This is one upright leg of a two-legged autotransformer core, which works at 50 Hz and 0.98 V per turn and may reach 1.5 T. The two yokes are 44 mm wide and 70 mm thick, with centre lines 158 mm apart; they are laid up in 2.5 mm layers that by turns fill each corner and leave it free, and a bolt in an 8 mm sleeve passes through the middle of every corner. A finished coil with a bore of 46 × 72 mm is slipped over the leg before the upper yoke is laced in; 2,400 legs are needed a year, and tooling for the whole product is limited to €15,000.

The section follows from the flux. At 44 × 70 mm and 96% steel, the density is 0.98 / (4.44 × 50 × 0.00308 × 0.96) = 1.49 T. The section also leaves 1 mm all round in the coil's bore.

The leg is a stack of straight strips of 0.3 mm grain-oriented steel, sheared so that the grain runs along the flux. All strips are alike, 44 × 158 mm with square ends and one pierced hole, so no shaped die is needed. Eight make a packet of 2.5 mm, and 28 packets make the stack.

Each strip fills one corner completely and butts against the yoke at the other. Every second packet is turned end for end, so leg and yoke interleave over the whole corner and the butt joints of neighbouring packets never coincide. The 8.3 mm hole sits in the middle of the corner, where the bolt squeezes the overlap.

The model, in build123d:

```python
"""Core limb."""

from build123d import *

YOKE_PITCH = 158
LIMB = 44
STACK = 70
PACKET = 2.5
SLEEVE_HOLE = 8.3
length = YOKE_PITCH

with BuildSketch() as strip:
    with Locations((LIMB / 2, 0)):
        Rectangle(length, LIMB)
    with Locations((length / 2, 0)):
        Circle(SLEEVE_HOLE / 2, mode=Mode.SUBTRACT)
with BuildPart() as stack:
    with BuildSketch(*[Plane.XY.offset(k * PACKET - STACK / 2).rotated((0, 0, 180 * k)) for k in range(round(STACK / PACKET))]):
        add(strip.sketch)
    extrude(amount=PACKET)

result = stack.part
```
